Two parallel steel plates enclose the snap mechanism of a hand switch, and three identical pillars hold them apart. The middle pillar also anchors the mechanism's spring. Heights are from the inner plate's outer face.

- Plates: both 3 mm thick, 27 mm apart, joined for good
- Spring: 3 mm wire with a closed end loop, 10 mm inside, pulling sideways at 15 mm height with up to 376 N
- The loop is slipped on from the outer end before the outer plate is fitted; it must then stay at its height while the spring swings
- The outer plate also stops the handle: 60 N at 120 mm, met at the pillars' 35 mm radius, gives 206 N
- Room: 8 mm round the pillar's axis, between a turning crank and the handle's hub, but only 6 mm on the side where a rib in the hub stops against the outer plate
- Behind the inner plate, a relief 12 mm wide in the box wall leaves room for a fastening
- 6,000 a year

Spacer, spring anchor and rivet are combined in one turned pin. Mild steel is ductile enough to be staked at both ends, and zinc protects it. All three pillars have the spring's groove, though only the middle one uses it, so there is a single part to make and no wrong one to fit.

The lower body is 12 mm in diameter, too thick for the 10 mm loop to slide down. Above the groove the pillar is 9 mm, so the loop slips on from the outer end. It then drops into a groove 3.4 mm wide with a 7 mm neck, and the spring's pull keeps it there.

That neck carries the worst of the spring's bending. Taken as a beam resting in the two plates, it sees 376 x 15 x 12 / 27 = 2,500 N·mm, and 2,500 / 33.7 mm³ = 74 MPa, well under the 235 MPa at which the steel yields. The outer plate can hold its end of the beam because the crank, which the spring pulls the other way, bears on that plate too.

The handle's stop can bend a pillar harder, at the inner plate, since only the pillars hold the outer plate. Even if one pillar took all 206 N, at the outer plate's far face, it would see 206 x 30 = 6,180 N·mm, and 6,180 / 33.7 mm³ = 183 MPa in its 7 mm shank, still under 235 MPa.

The shanks are 7 mm at the inner plate and 6 mm at the outer one, which leaves a shoulder for each plate to seat on. The inner head, 10.5 mm wide, fits the wall's relief.

The model, in CadQuery:

```python
"""Pillar."""

import cadquery as cq

BOX_W = 235
SIDE = BOX_W / 2
PLATE_T = 3
PIN_NECK = 7
PIN_GROOVE = 3.4
PIN_TOP = 9
PILLAR_D = 12
PILLAR_ENDS = (7, 6)
FACE_X = SIDE + PLATE_T
TOGGLE_X = 135.5
BRIDGE_X = 147.5
PILLAR_L = BRIDGE_X - FACE_X


def rivet_end(d, grip, blank):
    """The corners of a shank under z = 0: as turned, or with its head spun over."""
    if blank:
        return [(0, -grip - 2.7), (d / 2, -grip - 2.7), (d / 2, 0)]
    return [(0, -grip - 1.2), (0.75 * d, -grip - 1.2), (0.75 * d, -grip), (d / 2, -grip), (d / 2, 0)]


def grooved_pin(d, length, groove, ends, top_grip, blank):
    """Riveted between two plates, with a groove for the spring's loop, which slips on over the thinner top."""
    r, neck, low, high = d / 2, PIN_NECK / 2, groove - PIN_GROOVE / 2, groove + PIN_GROOVE / 2
    top = [(x, length - z) for x, z in rivet_end(ends[1], top_grip, blank)[::-1]]
    return rivet_end(ends[0], PLATE_T, blank) + [(r, 0), (r, low), (neck, low), (neck, high), (PIN_TOP / 2, high), (PIN_TOP / 2, length)] + top


def pillar_profile(blank=False):
    return grooved_pin(PILLAR_D, PILLAR_L, TOGGLE_X - FACE_X, PILLAR_ENDS, PLATE_T, blank)


profile = pillar_profile()

result = cq.Workplane("XZ").polyline(profile).close().revolve(360, (0, 0, 0), (0, 1, 0))
```
